A wiper gearbox drives its crank through this upright shaft. Heights are from the housing's thrust face, on which the plastic worm wheel's hub runs.

- Above: the wheel, of acetal, from 1 to 13 mm, with a hub 22 mm across. Its top 3 mm are taken by a switch.
- Below: two bronze bushes of 10 mm bore, at 0 to 10 and 17.7 to 27.7 mm, then an O-ring. A washer's outer face lies at 31.5 mm. The shaft must be retained there.
- Crank hub: 6 mm thick, from 34.5 mm down, with a conical hole narrowing from 9.6 to 8.3 mm in 5.5 mm. A 1.6 mm washer and a 9.2 mm high M8 lock nut hold it.
- Stall load: 25 N m of torque, with 1,420 N sideways at 77 mm below the face.
- It is assembled through the bushes from above.
- 100,000 a year.

The sideways load hangs far below the bushes, and that settles the material. At the retaining groove, 9.2 mm in diameter, the bending is 1,420 N × 45 mm over 76 mm³, or about 840 MPa, and 890 with the torque. So the shaft is cold headed from 23MnB4 and hardened to 34 HRC, which yields only just above, at about 940 MPa. The journal is ground to 9.96 mm.

All below the head is smaller than the bushes: the groove for a 0.8 mm wire ring, the cone from 9.6 to 8.3 mm, and an M8 thread that ends at 53 mm, past the nut. The nut draws the knurled cone into the crank.

At the top is a head 16 mm across and 8 mm high, and the wheel is moulded round it. At 25 N m its rim carries 3,125 N over 402 mm², or 7.8 MPa in the acetal. The head starts 2 mm above the thrust face, so plastic, not steel, rubs on the housing.

The model, in FreeCAD:

```python
"""Output shaft, head up. z = 0 is the middle of the wheel, 7 mm above the housing's thrust face."""

import FreeCAD as App
import Part
from FreeCAD import Vector

THREAD_D = 8
THREAD_PITCH = 1.25
SHIM_T = 1
RUNNING = 0.04
CRANK_Z = -41.5
OUTPUT_FOOT = -37.5
THRUST_Z = -7
OUTPUT_D, OUTPUT_TIP, OUTPUT_HEAD_D = 10, -60, 16  # hardened and tempered; the wheel is moulded round its knurled head
OUTPUT_CONE_D, OUTPUT_CONE, OUTPUT_CONE_TIP = 9.6, 5.5, 8.3  # knurled, small enough to pass the bushes; the nut draws it into the crank
OUTPUT_WIRE = 0.8
WHEEL_FACE = 12
WHEEL_WEB = 3
THREAD_BLANK_D = THREAD_D - 0.65 * THREAD_PITCH


def threaded_end(neck, tip):
    """A rolled thread that stops a pitch short of its shoulder."""
    r, blank, way = THREAD_D / 2, THREAD_BLANK_D / 2, 1 if tip > neck else -1
    return [(blank, neck), (blank, neck + way * THREAD_PITCH), (r, neck + way * (THREAD_PITCH + 0.4)), (r, tip - way * 0.8), (r - 0.8, tip), (0, tip)]


r, ring, neck, head = (OUTPUT_D - RUNNING) / 2, OUTPUT_FOOT - SHIM_T, CRANK_Z - OUTPUT_CONE, THRUST_Z + 2
groove = (OUTPUT_D - OUTPUT_WIRE) / 2
profile = [(0, head), (r, head), (r, ring), (groove, ring), (groove, ring - OUTPUT_WIRE - 0.1), (r, ring - OUTPUT_WIRE - 0.1), (r, CRANK_Z + 1),
           (OUTPUT_CONE_D / 2, CRANK_Z), (OUTPUT_CONE_TIP / 2, neck), *threaded_end(neck, OUTPUT_TIP)]
outline = Part.makePolygon([Vector(x, 0, z) for x, z in profile + profile[:1]])
shaft = Part.Face(outline).revolve(Vector(0, 0, 0), Vector(0, 0, 1), 360)
wheel_head = Part.makeCylinder(OUTPUT_HEAD_D / 2, WHEEL_FACE / 2 - WHEEL_WEB - head, Vector(0, 0, head))

result = shaft.fuse(wheel_head).removeSplitter()
Part.show(result)
```
